- A mains breaker with a rocker switch sits behind a hole in an oven cabinet's side wall. This part holds it there.
- Datum: centre of the hole, on the wall's inner face. The hole is 30 mm wide and 33 mm high.
- Breaker: 36 wide, 70 high; its back lies 45 mm in from the wall. Two M4 threads in the back, 25 mm above and below centre, 9 mm deep.
- Its wires leave at top and bottom and must stay reachable.
- A strap on the wall begins 49 mm in front of the datum.
- Load: a finger's push of about 12 N on the rocker, many times.
- Dry, indoors; the wall is painted steel, 1.5 mm.
- Yearly need: 300.

The breaker has to be held from behind, with both ends open for its wires. A hat section does that in one piece of 1.5 mm sheet: a 60 x 70 mm web behind the breaker, two legs reaching 45 mm to the wall, and 16 mm lips turned outward for welding.

The legs stand 57 mm apart inside, so the 36 mm case has about 10 mm free on each side. Over the lips the bracket is 92 mm wide, 46 mm each way from centre, which clears the strap by 3 mm.

Two 4.8 mm holes in the web pass M4 screws from inside the cabinet, so the breaker can be changed without touching the weld. Laser cutting and four bends make it, in the same steel as the wall, and it is painted with the wall after welding.

The part in OpenSCAD (millimetres):

```openscad
// Breaker bracket. The origin is the centre of the breaker's back, 45 mm in from
// the brief's datum; z points to the wall and y points up.

$fn = 96;

T = 1.5;
CLEAR = 4.8;
BREAKER_DEPTH = 45;
BREAKER_H = 70;
WIDTH = 60;  // over the outsides of the two legs
LIP = 16;    // turned outward
BREAKER_SCREWS = [for (s = [-1, 1]) [0, s * 25]];

// Points of an arc of radius r in the right-angled corner p, between a and b.
function corner(a, p, b, r) =
    let (u = (a - p) / norm(a - p), v = (b - p) / norm(b - p), n = $fn / 4)
    r == 0 ? [p] :
    [for (i = [0 : n]) p + r * (u * (1 - sin(90 * i / n)) + v * (1 - cos(90 * i / n)))];

// A polygon of [u, v, corner radius].
module rounded(outline) {
    n = len(outline);
    p = [for (q = outline) [q[0], q[1]]];
    polygon([for (i = [0 : n - 1])
        each corner(p[(i + n - 1) % n], p[i], p[(i + 1) % n], outline[i][2])]);
}

// Leg and lip, from the outer corner of the bend; the inside radius is T.
module flange(leg, lip) {
    rounded([
        [-3 * T, 0, 0], [0, 0, 2 * T],
        [0, leg - T, T], [lip, leg - T, 0], [lip, leg, 0], [-T, leg, 2 * T],
        [-T, T, T], [-3 * T, T, 0]
    ]);
}

module profile() {
    translate([-WIDTH / 2 + 2 * T, -T]) square([WIDTH - 4 * T, T]);
    for (side = [0, 1])
        mirror([side, 0])
            translate([WIDTH / 2, -T]) flange(BREAKER_DEPTH + T, LIP);
}

// Holes under fasteners.
module holes(places, d) {
    for (p = places)
        translate(p) cylinder(d = d, h = 30, center = true);
}

difference() {
    rotate([90, 0, 0])
        linear_extrude(height = BREAKER_H, center = true) profile();
    holes(BREAKER_SCREWS, CLEAR);
}
```
